- Hollow shaft of a robot joint. It carries the motor's rotor and drives the cam of a strain wave gear at up to 2,020 rpm and 4.6 N m.
- Positions run from the face that meets the cam:
  - Cam: fits over Ø50 for 2.5 mm; four M4 × 12 screws on Ø41 pass its 6 mm web.
  - Grease seal lip: Ø50, at 18.5 to 23.5 mm.
  - Front bearing 50 × 65 × 7: from 25 mm.
  - Rotor: bore 62, bonded, 37 to 66 mm.
  - Rear bearing 40 × 52 × 7: from 67 mm.
  - Encoder hub: bore 35 with a flat, seated at 82 mm. Brake discs, two of them with the same flat, and a spring follow, held by a 1.5 mm circlip at 92.9 mm.
- A Ø16 cable axle turns inside. Its 16 × 32 × 7 seal sits in the cam end.
- Nothing may pass 97 mm.
- 6,000 a year.

Everything on this shaft must run true to the gear, so all seats are turned on one piece of C45 and the bearing, cam and seal seats are ground. The seal's track runs at π × 0.05 × 2,020 / 60 = 5.3 m/s, so it is induction hardened first.

The diameters step down from a Ø65 collar. The front bearing goes on from the cam's end, and rotor, rear bearing, encoder and brake from the other. No part has to pass a seat tighter than its own.

A Ø30 bore clears the cable axle by 7 mm all round and keeps inertia low. It opens to Ø32 for 7.5 mm at the front and leaves a small shoulder behind the axle's seal. The four M4 threads lie midway in the ring between Ø32 and Ø50, with 2.5 mm of metal on each side.

The Ø35 tail has a flat 0.6 mm deep to drive the encoder and two of the brake's discs. The circlip groove leaves 1.5 mm of wall, enough for a spring of 500 N. The overall length is 96.4 mm.

CAD program (CadQuery, mm):

```python
"""Large motor shaft. z = 0 is the axis of the joint's side port: the face that meets the cam lies at z = -56.5, the brake's end at z = 39.9."""

import cadquery as cq

PITCH = {2: 0.4, 2.5: 0.45, 3: 0.5, 4: 0.7, 5: 0.8, 6: 1, 8: 1.25, 12: 1.75}
SLIP = 0.015
TIGHT = 0.008
TRUE_CAM = 0.005
LEAD_IN = 0.5
EDGE = 0.3
SEAM_GAP = 0.5
CAM_SCREWS = 4
BEARING_WIDTH = 7
SHAFT_FLAT = 0.6
BOARD = 1.6
PAD_SET = 3
READ_GAP = 1.4
STAR_LEVEL = 8.6
STAR = 2
STAR_SPRING_CONE = 0.4
SHAFT_END = 15.8
FRICTION_WASHER = 0.5

out = 78  # from the port's axis to the output end
gear_widths = (8, 14, 24, 4, 4)  # flange web, circular spline, roller bearing, brim, shield
cam_web, cam_screw, cam_screw_length = 6, 4, 12  # wave generator web, screw, its length
stack, winding, rotor_bore = 25, 6, 62  # stack, end winding, rotor bore
front_d = 50  # front bearing
rear_d = 40  # rear bearing
shaft_bore, shaft_tail, groove_d, circlip = 30, 35, 33, 1.5  # bore, tail, circlip groove, circlip thickness (DIN 471)
seal_bore, seal_width = 32, 7  # between motor shaft and cable axle: bore, width
clutch_sheet = 0.8  # the star's disc spring

z_face = -out - SEAM_GAP
z_case = z_face + sum(gear_widths[:2])
z_seat = z_face + sum(gear_widths)
z_axle_seal = z_case + seal_width + LEAD_IN
z_stack = z_seat + 1 + winding
z_shoulder = z_stack + stack
z_rear, z_wall = z_shoulder + 3, z_shoulder + 12
z_board = z_wall + PAD_SET
z_parts = z_board + BOARD
z_clip = z_parts + STAR_LEVEL + STAR + FRICTION_WASHER + clutch_sheet + STAR_SPRING_CONE

# ground seats: for cam and seal, for the front bearing, for the rear bearing
nose = front_d / 2 - TRUE_CAM
front = front_d / 2 + TIGHT
rear = rear_d / 2 + TIGHT

bore, tail, rotor = shaft_bore / 2, shaft_tail / 2 - SLIP, rotor_bore / 2 - SLIP
bearing = z_seat - BEARING_WIDTH
collar, end, seal = rotor_bore / 2 + 1.5, z_parts + SHAFT_END, seal_bore / 2
z_tail = z_parts + READ_GAP

# The half section: radius, z
shaft_section = [
    (bore, z_axle_seal),
    (seal, z_axle_seal),
    (seal, z_case + EDGE),
    (seal + EDGE, z_case),
    (nose - LEAD_IN, z_case),
    (nose, z_case + LEAD_IN),
    (nose, bearing - 1),
    (front, bearing),
    (front, z_seat),
    (front_d / 2 + 1.5, z_seat),
    (front_d / 2 + 1.5, z_seat + 1.5),
    (collar, z_seat + 1.5),
    (collar, z_stack - 2),
    (rotor, z_stack - 2),
    (rotor, z_shoulder + 2 - LEAD_IN),
    (rotor - LEAD_IN, z_shoulder + 2),
    (rear_d / 2 + 1.5, z_shoulder + 2),
    (rear_d / 2 + 1.5, z_rear),
    (rear, z_rear),
    (rear, z_tail - EDGE),
    (rear - EDGE, z_tail),
    (tail, z_tail),
    (tail, end - LEAD_IN),
    (tail - LEAD_IN, end),
    (bore + EDGE, end),
    (bore, end - EDGE),
]
shaft = cq.Workplane("XZ").polyline(shaft_section).close().revolve(360, (0, 0, 0), (0, 1, 0))

circlip_groove = (
    cq.Workplane("XY", origin=(0, 0, z_clip - 0.1))
    .circle(groove_d / 2 + 3)
    .circle(groove_d / 2)
    .extrude(circlip + 0.1)
)
shaft = shaft.cut(circlip_groove)

# From the axis to the flat that drives the encoder's hub
shaft_flat = shaft_tail / 2 - SHAFT_FLAT
flat = cq.Workplane("XY").box(5, shaft_tail, SHAFT_END, centered=(False, True, False))
shaft = shaft.cut(flat.translate((shaft_flat - SLIP, 0, z_tail)))

# Tapped holes for the cam's screws
depth = cam_screw_length - cam_web + 1.5
core = cam_screw - PITCH[cam_screw]
core_depth = depth + 2 * PITCH[cam_screw]
cam_screws = cq.Workplane("XY", origin=(0, 0, z_case)).polarArray((front_d + seal_bore) / 4, 0, 360, CAM_SCREWS)
shaft = shaft.cut(cam_screws.circle(cam_screw / 2).extrude(depth))
shaft = shaft.cut(cam_screws.circle(core / 2).extrude(core_depth))

result = shaft
```
